Please design a small gear that passes rotation from one valve gear to the next, so that both turn the same way at the same speed. Each has 20 teeth, module 3, 20° pressure angle, and lies 45.3 mm from your axis.

Your gear turns on a fixed brass bush, 5.92 mm in diameter and 12.4 mm long, clamped between a post and a 7 mm washer. With the post's end as zero, the bush runs from 0 to 12.4 mm and the valve gears from 1.2 to 13.2 mm. The gear must never be pinched between post and washer.

It passes 0.02 N m at up to about 900 rpm, for a few seconds at a time, with grease. A single piece is needed.

An idler's tooth count doesn't change the ratio, so the centre distance decides it. Ten teeth of module 3 with a profile shift of 0.1 mesh at 3 x (15 + 0.1) = 45.3 mm. The teeth are thinned by 0.2 mm for backlash.

The load is tiny: 0.02 / 0.015 = 1.3 N at each mesh. PLA, printed flat with solid teeth, is ample and needs no cutter.

The bore is reamed to 6.0 mm, which gives 0.08 mm of running play on the bush. The gear is 12 mm wide against the bush's 12.4 mm. The screw therefore clamps the bush, and the gear keeps 0.4 mm of end float. Small chamfers of 0.3 mm at both ends of the bore help it onto the bush. Nothing else is needed, so there is no hub.

CAD program (CadQuery, mm):

```python
"""Idler."""

from math import acos, cos, degrees, pi, radians, sin, tan
import cadquery as cq

MODULE, PRESSURE_ANGLE, THINNING = 3, 20, 0.2
PINION_TEETH = 10
PINION_SHIFT = 0.1
GEAR_W = 12
BUSH_D = 6


def polar(r, angle):
    return r * cos(radians(angle)), r * sin(radians(angle))


def axle_hole(length, bore, lead):
    r = bore / 2
    return (
        cq.Workplane("XZ")
        .polyline([(0, 0), (r + lead, 0), (r, lead), (r, length - lead), (r + lead, length), (0, length)])
        .close()
        .revolve(360, (0, 0, 0), (0, 1, 0))
    )


def gear_outline(teeth, shift=0.0):
    """Involute teeth, the first on +X, with round, undercut roots."""
    alpha = radians(PRESSURE_ANGLE)
    pitch = MODULE * teeth / 2
    base, tip, root = pitch * cos(alpha), pitch + MODULE, pitch + MODULE * (shift - 1.25)
    half = (pi / 2 + 2 * shift * tan(alpha) - THINNING / MODULE) / teeth + tan(alpha) - alpha
    radii = [base + (tip - base) * (k / 6) ** 2 for k in range(7)]
    flank = [(r, degrees(half - tan(acos(base / r)) + acos(base / r))) for r in radii]
    step, foot = 360 / teeth, flank[0][1]
    outline = cq.Workplane("XY").moveTo(*polar(base, -foot))
    for at in (k * step for k in range(teeth)):
        outline = (
            outline
            .spline([polar(r, at - a) for r, a in flank[1:]], includeCurrent=True)
            .threePointArc(polar(tip, at), polar(tip, at + flank[-1][1]))
            .spline([polar(r, at + a) for r, a in reversed(flank[:-1])], includeCurrent=True)
            .threePointArc(polar(root, at + step / 2), polar(base, at + step - foot))
        )
    return outline.close()


result = (
    gear_outline(PINION_TEETH, PINION_SHIFT)
    .extrude(GEAR_W)
    .cut(axle_hole(GEAR_W, BUSH_D, 0.3))
)
```
